Links hang a mower's deck from its lifting cranks. At both ends a link turns on a fixed pivot that stands on the face of a steel plate. Design that pivot.

Distances are from the plate's face.
- The link is 10 mm thick and runs from 0.5 to 10.5 mm. It has a lined bush, 14 mm bore and 16 mm outside.
- The plate has an M10 thread. One M10 x 25 bolt holds everything, must fill 10 mm of thread and is tightened to 15 kN.
- The link must turn freely with the bolt tight, and mustn't slide off.
- Load: up to 1.5 kN across the pivot.
- The track runs past at 74 mm.
- Wet grass and dust.

Each mower has eight such pivots, so the yearly number is 2,400.

If the bolt clamped the link itself, the joint would seize. So the bolt clamps a sleeve to the plate, and the link turns on that.

The journal is 13.94 mm in diameter, a running fit in the bush, and 11 mm long, which leaves the 10 mm link 1 mm of play. A head 22 mm across covers the bush and keeps the link on. It is 4 mm thick, so the sleeve is 15 mm long in all and the 25 mm bolt has exactly 10 mm left for the thread.

With a 10.2 mm bore and a 0.4 mm chamfer, the journal's end has 54 mm² of face. At 15 kN that is 278 MPa: plain S235 would yield, C45 holds. The load's 1.5 kN over 14 x 10 mm is only 11 MPa on the bush. The sleeve is turned and parted from bar, its head is faced, and zinc protects it.

The model, in FreeCAD:

```python
"""Link sleeve."""

import FreeCAD as App
import Part
from FreeCAD import Vector

RAIL = 50
RAIL_X = 400
RAIL_OUT = RAIL_X + RAIL / 2
BLADE_T = 5
PULLEY_Z = 10
PULLEY_L = 44
LIFT_X = 431
CRANK_T = 10
LINK_T = 10
BIG_BUSH, SMALL_BUSH = (20, 23), (14, 16)  # wrapped bushes, ISO 3547
TIE_HALF = 15
TIE_T = 3


def section(profile):
    """Half section (radius, z) of a round piece."""
    points = [Vector(r, 0, z) for r, z in profile]
    return Part.Face(Part.makePolygon(points + points[:1]))


def hat_profile(bolt, d, length, head_d, head_t):
    """A pivot sleeve that its bolt clamps; z = 0 is the end of the journal."""
    bore, top = bolt / 2 + 0.1, length + head_t
    return [(bore, 0), (d / 2 - 0.4, 0), (d / 2, 0.4), (d / 2, length), (head_d / 2, length), (head_d / 2, top - 0.5), (head_d / 2 - 0.5, top), (bore, top)]


HATS = {  # bolt, journal, its length, head, its thickness
    "blade": (12, 19.95, BLADE_T + 1, 30, 3),
    "tensioner": (10, BIG_BUSH[0] - 0.06, PULLEY_L + 1, 38, PULLEY_Z - 0.5),
    "crank": (12, BIG_BUSH[0] - 0.06, LIFT_X - RAIL_OUT + CRANK_T / 2 + 0.5, 30, 3),
    "link": (10, SMALL_BUSH[0] - 0.06, LINK_T + 1, 22, 4),
    "tie": (10, SMALL_BUSH[0] - 0.06, CRANK_T / 2 + 0.3, 20, TIE_HALF - TIE_T - CRANK_T / 2 - 0.6),
}
profile = hat_profile(*HATS["link"])

result = section(profile).revolve(Vector(0, 0, 0), Vector(0, 0, 1), 360)
Part.show(result)
```
